- Gear housing and swinging arm of a floor robot's left drive wheel.
- Datum: wheel axis at the case's inner face; x forward, y down, z outward, mm.
- Wheel: tyre 71 x 18, mid-plane z −9.8, hollow toward the case, on a 4 mm axle. Load 13.5 N, peak torque 0.4 N m. It throws dirt forward.
- Gears: 25 across on the axle; 18.1 across on 2 mm pins 16.8, 28.55 and 40.3 along a line rising 11° forward. A lid closes them at z 12.7.
- Motor: at 52.05 on that line, inboard, 24.4 across, two M2 holes 17 apart.
- Pivot: 3 mm pin at 56,14.5, between chassis saddles at z −14.4 and 7.4.
- Spring: 12 N rearward at 55,−28.5, z 6.8.
- Stops: a wall 15.2 above the axle, z 0.2 to 2.4; a post below after 25° of drop.
- Raised arm rests on a switch lever at 51.6,12, z −3; as it drops, it pushes the lever rearward and trips the switch.
- 50,000 yearly.

Making the case itself the arm saves a bracket and keeps gears and pivot in one moulding. ABS moulds accurately and does not swell, so the gear centres hold.

The floor is 2 mm, and a wall of about 2 mm follows each gear. The bulge over the axle gear has a radius of 15.2 mm and lands directly on the upper stop.

The wheel sits inboard, so a round nose, 8.6 mm long, reaches into its hollow and carries one of two sintered bushes. Their centres are 15 mm apart, and the inner one takes 13.5 × 18.2 / 15 = 16 N, about 1 MPa on 4 x 4 mm.

The pivot barrel is 21 mm long, from z −14 to 7. Its bore is parallel only in the middle, from z −7 to 2.8, and tapers open both ways for the core pins. Wheel and spring both pull beyond that middle, so they tip the arm by the play of the bore: 0.06 / 9.8 mm, or 0.35°. That leans the tyre by 0.1 mm across its width, which does no harm. A curved guard over the tyre's front shields the motor, and a small finger works the switch.

The part in build123d (millimetres):

```python
"""Left arm case. It is drawn with y up; the mirror at the end turns y down."""

from math import atan2, cos, degrees, dist, radians, sin, tan
from build123d import *

DRAFT = 1
TALL = 0.6
CORNER = 1  # radius between thin walls, inside
PILOT = {2: 1.6, 2.2: 1.8, 2.6: 2.1, 3.5: 2.8}
FINE, COARSE = 0.5, 0.8
PINION_Z = 12
CLUSTER_Z = 35
OUTPUT_Z = 30
LEVEL = 2.1
FINAL_FACE = 3.8
FINE_STAGE, COARSE_STAGE = FINE * (PINION_Z + CLUSTER_Z) / 2, COARSE * (PINION_Z + OUTPUT_Z) / 2
CASE_WALL = 2
PIN_D = 2
MOTOR_PAD = 2
LEAD_IN = 0.3
ARM_PIN_FEET = (1.6, 1, -1)
CLUSTER_ROOM, OUTPUT_ROOM, MOTOR_ROOM = 9.7, 13.1, 11
TYRE_W = 18
TRACK = 221
ARM_X = 120.3
MUDGUARD = (37.3, 38.9, -8, 45)
ARM_SLOPE = 11
ARM_SEAM = 12.7
PIVOT, HOOK, SPRING_PLANE = (56, -14.5), (55, 28.5), 6.8
PIVOT_D, PIVOT_SPAN, PIVOT_LAND = 3, (-14, 7), (-7, 2.8)  # the barrel, and the parallel part of its bore


def polar(r, angle, about=(0, 0)):
    return about[0] + r * cos(radians(angle)), about[1] + r * sin(radians(angle))


def outline(*corners):
    """A closed outline through (x, y) corners; (x, y, r) is a rounded corner."""
    face = Face(Wire.make_polygon([c[:2] for c in corners]))
    for x, y, r in (c for c in corners if len(c) > 2 and c[2]):
        face = face.fillet_2d(r, [face.vertices().sort_by_distance((x, y, 0))[0]])
    return face if face.normal_at().Z > 0 else -face


def rect(x0, x1, y0, y1, r=0):
    return outline((x0, y0, r), (x1, y0, r), (x1, y1, r), (x0, y1, r))


def centred(w, h, at=(0, 0), r=0, turn=0):
    return Location((*at, 0), turn) * rect(-w / 2, w / 2, -h / 2, h / 2, r)


def oblong(length, width, at=(0, 0), turn=0):
    with BuildSketch(mode=Mode.PRIVATE) as sketch:
        SlotOverall(length, width)
    return Location((*at, 0), turn) * sketch.face()


def bar(a, b, width):
    """A straight strip from a to b."""
    return centred(dist(a, b), width, ((a[0] + b[0]) / 2, (a[1] + b[1]) / 2), turn=heading(a, b))


def heading(a, b):
    return degrees(atan2(b[1] - a[1], b[0] - a[0]))


def prism(face, z0, z1, draft=0, on=Plane.XY):
    """The sketch lies at z0 and is drawn to z1; a positive draft narrows it on the way."""
    solid = Solid.extrude(Pos(0, 0, z0) * face, (0, 0, z1 - z0))
    if draft:
        walls = [f for f in solid.faces() if abs(f.normal_at().Z) < 0.5]
        solid = solid.draft(walls, Plane((0, 0, z0), z_dir=(0, 0, z1 - z0)), draft)
    return on.location * solid


def peg(d, z0, z1, at=(0, 0), draft=0, on=Plane.XY):
    """A cylinder of diameter d at z0, or with draft a cone that narrows toward z1."""
    foot, h = Plane((*at, z0), z_dir=(0, 0, z1 - z0)), abs(z1 - z0)
    return on.location * (Solid.make_cone(d / 2, d / 2 - h * tan(radians(draft)), h, foot) if draft else Solid.make_cylinder(d / 2, h, foot))


def spun(*profile, at=(0, 0), arc=(-90, 270), on=Plane.XY):
    """An (r, z) profile revolved about the upright through at."""
    return on.location * Pos(*at) * Rot(0, 0, arc[0]) * Solid.revolve(Plane.XZ.location * outline(*profile), arc[1] - arc[0], Axis.Z)


def level(shape, z):
    """The edges that lie at the height z."""
    return shape.edges().filter_by_position(Axis.Z, z - 0.001, z + 0.001).filter_by(lambda edge: edge.bounding_box().size.Z < 0.01)


def rooted(part, z, *solids, r=CORNER):
    """Walls, ribs or bosses with a radius at their root on the floor z."""
    join(*solids)
    fillet(level(Compound(part.edges(Select.NEW)), z), r)


def lean(height, draft=DRAFT):
    return abs(height) * tan(radians(draft))


def join(*solids):
    add(list(solids))


def remove(*solids):
    add(list(solids), mode=Mode.SUBTRACT)


def pad(face, z0, z1, draft=0, on=Plane.XY):
    join(prism(face, z0, z1, draft, on))


def bosses(places, d, z0, z1, draft=DRAFT, on=Plane.XY):
    """Round bosses from z0, with diameter d at their free end z1."""
    join(*[peg(d, z1, z0, at, -draft, on) for at in places])


def holes(places, d, z0, z1, draft=0, on=Plane.XY):
    remove(*[peg(d, z0, z1, at, draft, on) for at in places])


def pilots(places, size, z0, z1, on=Plane.XY):
    """Cored holes for thread-forming screws, with a lead-in at the mouth z0."""
    r, way, taper = PILOT[size] / 2, 1 if z1 > z0 else -1, max(lean(z1 - z0, TALL), 0.15) * (abs(z1 - z0) > 7)
    remove(*[spun((0, z0), (r + 0.3, z0), (r + taper / 3, z0 + 0.3 * way), (r - taper * 2 / 3, z1), (0, z1), at=at, on=on) for at in places])


def seat(d, z0, z1):
    """A seat for a bush or a bearing: a lead-in from the mouth z0, then parallel down to the shoulder z1."""
    grip = z1 - 2.8 * (1 if z1 > z0 else -1)
    remove(spun((0, z0), (d / 2 + 0.2, z0), (d / 2, grip), (d / 2, z1), (0, z1)))


def fused(*solids):
    return solids[0].fuse(*solids[1:]).clean() if len(solids) > 1 else solids[0]


def along(slope, s, t=0):
    """The point s along a gear train of that slope, and t to its left."""
    return polar(t, slope + 90, polar(s, slope))


ARM_SHAFTS = [along(ARM_SLOPE, s) for s in (0, *(COARSE_STAGE + k * FINE_STAGE for k in range(4)))]
ARM_ROOMS = list(zip(ARM_SHAFTS, (OUTPUT_ROOM, CLUSTER_ROOM, CLUSTER_ROOM, CLUSTER_ROOM, MOTOR_ROOM + 0.8)))
ARM_EARS = [(along(ARM_SLOPE, s, t), along(ARM_SLOPE, s)) for s, t in ((11.6, 13.1), (11.6, -13.1), (43.4, -13.8))]
ARM_LEVELS = [CASE_WALL + 0.2 + z for z in (2 * LEVEL + FINAL_FACE + 0.2, 2 * LEVEL, LEVEL, 0, 0)]
ARM_MOTOR_SCREWS = [polar(8.5, ARM_SLOPE + a, ARM_SHAFTS[4]) for a in (90, -90)]


def case_walls(rooms, ears, seam, web=4.4):
    """A floor and a wall round each gear, the lap for the lid, and screw ears."""
    join(*[peg(2 * (r + CASE_WALL + 0.1), 0, seam, at, DRAFT) for at, r in rooms])
    join(*[peg(2 * r + 1.95, seam - 0.1, seam + 0.9, at, 3) for at, r in rooms])
    for at, toward in ears:
        join(peg(5.6, 0, seam, at, DRAFT), prism(bar(at, toward, web), 0, seam, TALL))


def case_rooms(rooms, seam, corner=0):
    remove(fused(*[spun((0, CASE_WALL), (r - lean(seam + 1 - CASE_WALL), CASE_WALL, corner), (r, seam + 1), (0, seam + 1), at=at) for at, r in rooms]))


def pin_seats(pins):
    """Bosses that space the gears, with the blind holes that grip their pins; pins: (place, the pin's foot, the boss's free end)."""
    r = PIN_D / 2 - 0.015
    for at, foot, end in pins:
        bosses([at], 4.2, 1, end)
        if foot < 1:
            bosses([at], 4.6, 1, min(foot - 1, -MOTOR_PAD))
        grip, mouth = foot + 2.8, end - LEAD_IN
        drafted = [(r, grip), (r + lean(mouth - grip, TALL), mouth)] if mouth > grip + 1 else [(r, mouth)]
        remove(spun((0, foot), (r, foot), *drafted, (r + LEAD_IN, end), (0, end), at=at))


def motor_pad(at, slope, width):
    """The motor stands off the case, which leaves depth for the nearest gear's pin."""
    pad(oblong(22.4, width, at, slope + 90), 0, -MOTOR_PAD)


def hook_lug():
    x, y = HOOK
    return outline((x - 6, y - 9), (x + 3.5, y - 9), (x + 3.5, y + 3.2, 3), (x - 3.5, y + 3.2, 3))


def arm_case():
    """Gear case and suspension arm in one."""
    motor, heel = ARM_SHAFTS[4], ARM_EARS[2][0]
    with BuildPart() as part:
        case_walls(ARM_ROOMS, ARM_EARS, ARM_SEAM)
        # leg, pivot barrel, switch finger, spring lug, motor cradle and mudguard
        front = (motor[0] + 8, motor[1] - 8)
        pad(outline(heel, PIVOT, front, motor), 0, CASE_WALL)
        join(prism(bar(heel, PIVOT, 2.2), 0, PIVOT_SPAN[1] - 0.5, DRAFT), prism(bar(front, PIVOT, 2.2), 0, PIVOT_SPAN[1] - 0.5, DRAFT))
        join(peg(8, 0, PIVOT_SPAN[1], PIVOT, TALL), peg(8, 0, PIVOT_SPAN[0], PIVOT, TALL),
             prism(rect(PIVOT[0] - 4.2, PIVOT[0] - 1.8, PIVOT[1], PIVOT[1] + 8), 0, -9, TALL),
             prism(hook_lug(), SPRING_PLANE - 1.3, SPRING_PLANE + 1.3, 2))
        join(spun((12.3, 0), (13.9, 0), (13.75, -9), (12.45, -9), at=motor) & prism(centred(16, 30, polar(7, ARM_SLOPE, motor), turn=ARM_SLOPE), 0, -9, DRAFT))
        motor_pad(motor, ARM_SLOPE, 10)
        (r0, r1), arc, reach = MUDGUARD[:2], MUDGUARD[2:], TRACK / 2 - TYRE_W / 2 - 0.5 - ARM_X
        join(spun((r0 - 7, 0), (r1 + 0.1, 0), (r1 + 0.1, CASE_WALL), (r0 - 7, CASE_WALL), arc=arc),
             spun((r0 - 0.1, 0), (r1 + 0.1, 0), (r1 - 0.1, reach), (r0 + 0.1, reach), arc=arc) & prism(outline((0, 0), *[polar(60, a) for a in arc]), 0, reach, TALL))
        rooted(part, 0, peg(11.4, 1, -8.6, draft=TALL))
        case_rooms(ARM_ROOMS, ARM_SEAM, 0.6)  # the first wheel runs too close for a larger radius
        rooted(part, CASE_WALL, peg(11, ARM_LEVELS[0], 1, draft=-DRAFT))
        pin_seats([(at, foot, z - 0.1) for at, foot, z in zip(ARM_SHAFTS[1:4], ARM_PIN_FEET, ARM_LEVELS[1:4])])
        for end in (-10, 12):
            holes([(0, 0)], 5, 0, end, -TALL)
        seat(6.95, -8.6, -4.6)
        seat(6.95, ARM_LEVELS[0], ARM_LEVELS[0] - 4)
        holes([motor], 6.6, -MOTOR_PAD, 3, -DRAFT)
        holes(ARM_MOTOR_SCREWS, 2.3, -MOTOR_PAD, 3, -DRAFT)
        holes([PIVOT], PIVOT_D + 0.06, *PIVOT_LAND)
        for start, end in zip(PIVOT_LAND, PIVOT_SPAN):
            holes([PIVOT], PIVOT_D + 0.06, start, end * 1.1, -0.5)
        holes([HOOK], 2.6, 0, 10)
        pilots([at for at, _ in ARM_EARS], 2.2, ARM_SEAM, 1.6)
    return part.part


with BuildPart() as part:
    add(arm_case())
    mirror(about=Plane.XZ, mode=Mode.REPLACE)

result = part.part
```
